- Connects one phase of a 380 V motor: ring lugs of the supply and of the winding are clamped on it by an M3 screw. Current 0.48 A.
- It stands on a plastic deck 2.5 mm thick. The datum is a 3.4 mm hole in the deck, which gives the screw's tip room.
- Two slots through the deck, each 3.1 x 1.7 mm, have their centres 7.2 mm either side of that hole.
- The barriers beside it leave a bay 8.8 mm wide. Under the deck 9.5 mm is free.
- The terminal must not turn or lift when a fitter tightens or undoes the screw.
- Three per motor, 18,000 a year. The closed box may be damp inside.

18,000 a year justify a progressive die, which blanks, taps and bends the terminal from 1.6 mm strip. Brass C260 conducts well and bears the drawing and bending; tin plating keeps the contact face sound in damp air.

A plain 1.6 mm strip would hold only three M3 threads. A collar is therefore drawn 1.4 mm downward, which gives 3 mm, or six threads. The collar is 4.6 mm across, so it stands on the deck around the 3.4 mm hole and the screw's tip runs on into that hole.

The pad for the lugs is 7 x 8 mm and leaves 0.9 mm to each barrier.

Two legs, 3 mm wide, go through the slots. Set 14.4 mm apart, they stop the terminal from turning with the screw. Below the deck a small lug is staked 0.6 mm outward from each leg, so it cannot lift. The bends have an inner radius of 1.6 mm, equal to the strip's thickness.

The model, in build123d:

```python
"""Terminal. The collar stands on the deck, and a lug is staked up from each leg under it."""

from build123d import *

DOWN = (Align.CENTER, Align.CENTER, Align.MAX)
DECK_T = 2.5
STRIP_T, STRIP_W, STRIP_SPAN, LEG_W, LEG_L, COLLAR_H = 1.6, 7, 16, 3, 8, 1.4
STAKE = 0.6


def outline(*points, plane=Plane.XZ):
    """A closed section through (u, v) or (u, v, corner radius)."""
    with BuildSketch(plane) as section:
        Polygon(*[p[:2] for p in points], align=None)
        for u, v, radius in (p for p in points if len(p) == 3):
            fillet(section.vertices().sort_by_distance((u, v, 0))[0], radius)
    return section.sketch


def terminal_saddle():
    """A brass saddle with a tapped collar; z = 0 is its underside. Its legs pass through the deck."""
    span, t = STRIP_SPAN / 2, STRIP_T
    with BuildPart() as terminal:
        extrude(outline((-span, t - LEG_L), (-span, t, 2 * t), (span, t, 2 * t), (span, t - LEG_L), (span - t, t - LEG_L), (span - t, 0, t),
                        (t - span, 0, t), (t - span, t - LEG_L), plane=Plane.YZ), LEG_W / 2, both=True)
        with BuildSketch():
            RectangleRounded(STRIP_W, STRIP_W + 1, 1)
        extrude(amount=t)
        Cylinder((3 + t) / 2, COLLAR_H, align=DOWN)
        Hole(1.5)
    return terminal.part


span, under = STRIP_SPAN / 2, -COLLAR_H - DECK_T
with BuildPart() as terminal:
    add(terminal_saddle())
    for s in (-1, 1):
        extrude(outline((s * span, under), (s * (span + STAKE), under), (s * span, under - 2 * STAKE), plane=Plane.YZ), LEG_W / 3, both=True)

result = terminal.part
```
